A cable bundle about 20 mm thick runs through the hollow shaft of a robot's base reducer. The shaft spins at up to 4050 rpm and would wear through the cables, so they need a lining that stands still in it.

All depths are from the reducer's back face. The back cover has a 54.4 mm bore and four M3 threads on a 64 mm circle. The shaft begins 3 mm in; with its pulley it ends at 124 mm, and its bore is 36 mm throughout. At 132 mm a steel plate 1.5 mm thick has a 34.5 mm hole, which can steady the lining's far end. That plate turns ±170° against the reducer's housing, at up to 300°/s.

The cables twist and rub inside. It is dry in there, with traces of grease. Make 400 a year.

The lining must be smooth for the cables, run dry against a steel plate and never touch the shaft. Acetal does the first two, and at this number I turn it from rod.

The tube is 34 mm outside, which leaves 1 mm all round in the shaft. With a 1.5 mm wall the bore is 31 mm, so a 20 mm bundle has room to twist. The bore is bevelled at the flange end. At the far end the cables turn with the steel plate, and would chafe on a sharp edge. That edge is rounded to 0.5 mm; beside the 0.5 mm bevel outside, this leaves 0.5 mm of the wall flat.

A long, thin tube held at one end could sway into the shaft, so it is guided at both. At the back a 54.34 mm spigot centres it in the cover. The spigot is 1.5 mm long and so ends 1.5 mm short of the spinning shaft. At the far end the tube runs in the steel plate with 0.25 mm of play on the radius. It reaches 134.5 mm deep, 1 mm past the plate.

A flange of 72 x 3 mm takes the four M3 screws.

The part in build123d (millimetres):

```python
"""J1 cable tube."""

import math
from collections import namedtuple
from build123d import *

Cut = namedtuple("Cut", "name kind d at top bottom plane", defaults=[Plane.XY])


def ring(circle, count, start=0.0, centre=(0, 0)):
    return [polar(circle / 2, start + 360 * k / count, centre) for k in range(count)]


def polar(radius, angle, centre=(0, 0)):
    return centre[0] + radius * math.cos(math.radians(angle)), centre[1] + radius * math.sin(math.radians(angle))


def paired(points):
    """The points and their mirror images about the first axis."""
    return [(x, side * y) for x, y in points for side in ((1, -1) if y else (1,))]


LEAD_IN = 0.5
PITCH = {3: 0.5, 4: 0.7, 5: 0.8, 6: 1.0, 10: 1.5, 25: 1.5}
CLEAR = {3: 3.4, 4: 4.5, 5: 5.5, 6: 6.6, 10: 11}
NOTCH = 10
Gear = namedtuple("Gear", "size ratio flange thick circle screw count body depth cover cup out land hub hub_circle hub_screw "
                          "bore shaft shaft_from shaft_to back_circle rated grams")
GEAR = {
    1: Gear(32, 80, 147, 11, 132, 5, 12, 115, 32, 7, 38, 25, 0.5, 97, 80, 5, 36, 54, -29, 72, 64, 153, 4300),
    2: Gear(32, 100, 110, 45, 100, 5, 12, 90.5, 8, 8, 38, 54, 0.5, 80, 64, 5, 0, 20, -8, 70, 0, 178, 2500),
    3: Gear(25, 80, 97, 8, 91, 3, 20, 85, 23, 5, 28.5, 20, 0.5, 64, 52, 4, 0, 20, -23, 33, 0, 82, 1400),
    4: Gear(20, 50, 90, 7, 81, 3, 12, 72, 26, 7, 27, 16, 0.5, 62, 52, 3, 21, 34, -23, 48, 42, 25, 1050),
    5: Gear(17, 50, 66, 13, 59, 3, 12, 52, 4, 4, 25, 38, 5.5, 42, 30, 3, 0, 14, -2, 37, 0, 21, 500),
    6: Gear(17, 50, 66, 10, 59, 3, 12, 52, 4, 4, 24.5, 31, 0.5, 42, 32, 3, 8, 14, -1, 13, 46, 21, 430),
}
TUBE_END, TUBE_WALL, TUBE_PLAY, TUBE_SPIGOT, TUBE_FIT = {1: 102.5, 4: 66}, 1.5, 1, 1.5, 0.06
SHAFT_PLAY = 0.2  # round a reducer's input shaft
TUBE_FLANGE = 3
TUBE_ROUND = 0.5  # on the bore's far edge, where the cables turn against it
Oval = namedtuple("Oval", "r0 r1 length bow", defaults=[None])  # two circles, joined by tangents or by arcs of radius bow


def oval(size, inset=0.0, shorter=0.0):
    r0, r1, length = size.r0 - inset, size.r1 - inset, size.length - shorter
    r1 += shorter * (size.r0 - size.r1) / size.length
    if size.bow:
        a, b = size.bow - inset - r0, size.bow - inset - r1
        x = (length ** 2 + a * a - b * b) / (2 * length)
        y = math.sqrt(a * a - x * x)
        angles = math.degrees(math.atan2(y, -x)), math.degrees(math.atan2(y, length - x))
    else:
        angles = [math.degrees(math.acos((r0 - r1) / length))] * 2
    start, start_below, end, end_below = paired([polar(r0, angles[0]), polar(r1, angles[1], (length, 0))])
    with BuildSketch() as outline:
        with BuildLine():
            for p, q in ((start_below, end_below), (end, start)):
                RadiusArc(p, q, inset - size.bow) if size.bow else Line(p, q)
            ThreePointArc(end_below, (length + r1, 0), end)
            ThreePointArc(start, (-r0, 0), start_below)
        make_face()
    return upward(outline.face())


def upward(face):
    return face if face.normal_at().Z > 0 else -face


def polygon(corners):
    """An outline through (x, y) or (x, y, corner radius)."""
    with BuildSketch() as outline:
        Polygon(*[c[:2] for c in corners], align=None)
        for corner in corners:
            if len(corner) > 2:
                fillet(outline.vertices().sort_by_distance((*corner[:2], 0))[0], corner[2])
    return upward(outline.face())


def prism(face, start, end, plane=Plane.XY):
    return Solid.extrude(plane.offset(start) * face, plane.z_dir * (end - start))


def turned(profile):
    """A solid of revolution about Z through (radius, z) or (radius, z, fillet)."""
    return Solid.revolve(Plane.XZ * polygon(profile), 360, Axis.Z)


def beyond(level, way, plane=Plane.XY):
    """All that lies past a level."""
    return prism(Face.make_rect(1200, 1200), level, level + way * 600, plane)


def cutters(cut):
    """What a machined feature takes away."""
    way, depth = (1 if cut.top > cut.bottom else -1), abs(cut.top - cut.bottom)
    if cut.kind in ("face", "pocket"):
        return [prism(cut.at(), cut.bottom, cut.top, cut.plane) if cut.at else beyond(cut.bottom, way, cut.plane)]
    if cut.kind == "notch":
        return [prism(Pos(x, y) * Rot(0, 0, angle) * oval(Oval(cut.d / 2, cut.d / 2, NOTCH)), cut.bottom, cut.top, cut.plane)
                for x, y, angle in cut.at]
    r = cut.d / 2
    if cut.kind == "vee":
        groove = prism(polygon([(-depth, cut.top), (0, cut.bottom), (depth, cut.top)]), -r, r, Plane.YZ)
        return [cut.plane * Pos(*point) * groove for point in cut.at]
    profile = [(0, 0), (r, 0), (r, -depth), (0, -depth)]
    if cut.kind == "seat":
        profile[1:2] = [(r + LEAD_IN, 0), (r, -LEAD_IN)]
    elif cut.kind == "land":
        profile = [(r, 0), (r + 16, 0), (r + 16, -depth), (r, -depth)]
    elif cut.kind == "pin":
        profile[3] = (0, -depth - r * math.tan(math.radians(30)))
    elif cut.kind in ("blind", "ream"):
        core, run_out = pilot_hole(cut)
        profile[3:] = [(core / 2, -depth), (core / 2, -depth - run_out), (0, -depth - run_out - core / 2 * math.tan(math.radians(20)))]
    tool = turned(profile)
    return [Plane(cut.plane.from_local_coords((*point, cut.top)), z_dir=cut.plane.z_dir * way) * tool for point in cut.at]


def pilot_hole(cut):
    """The drill under a tap or reamer, and how much deeper it goes."""
    return (round(cut.d - 0.2, 1), 1) if cut.kind in ("ream", "pin") else (round(cut.d - PITCH[cut.d], 2), 2 * PITCH[cut.d])


def back_ring(gear):
    return ring(gear.back_circle, 4, 45)


def tube_profile(n):
    """Lines the spinning bore of a hollow reducer."""
    r, rim, length = GEAR[n].bore / 2 - TUBE_PLAY, GEAR[n].back_circle / 2 + 4, GEAR[n].depth + TUBE_END[n]
    eye, spigot = r - TUBE_WALL, GEAR[n].shaft / 2 + SHAFT_PLAY - TUBE_FIT / 2
    return [(eye, -length, TUBE_ROUND), (r - LEAD_IN, -length), (r, LEAD_IN - length), (r, -TUBE_SPIGOT), (spigot - 0.3, -TUBE_SPIGOT),
            (spigot, 0.3 - TUBE_SPIGOT), (spigot, 0), (rim, 0), (rim, TUBE_FLANGE), (eye + 1, TUBE_FLANGE), (eye, TUBE_FLANGE - 1)]


def tube_holes(gear):
    return [Cut("screw holes", "drill", CLEAR[3], back_ring(gear), TUBE_FLANGE, -0.5)]


blank = turned(tube_profile(1))
cuts = tube_holes(GEAR[1])

with BuildPart() as piece:
    add(blank)
    for cut in cuts:
        add(cutters(cut), mode=Mode.SUBTRACT)

result = piece.part
```
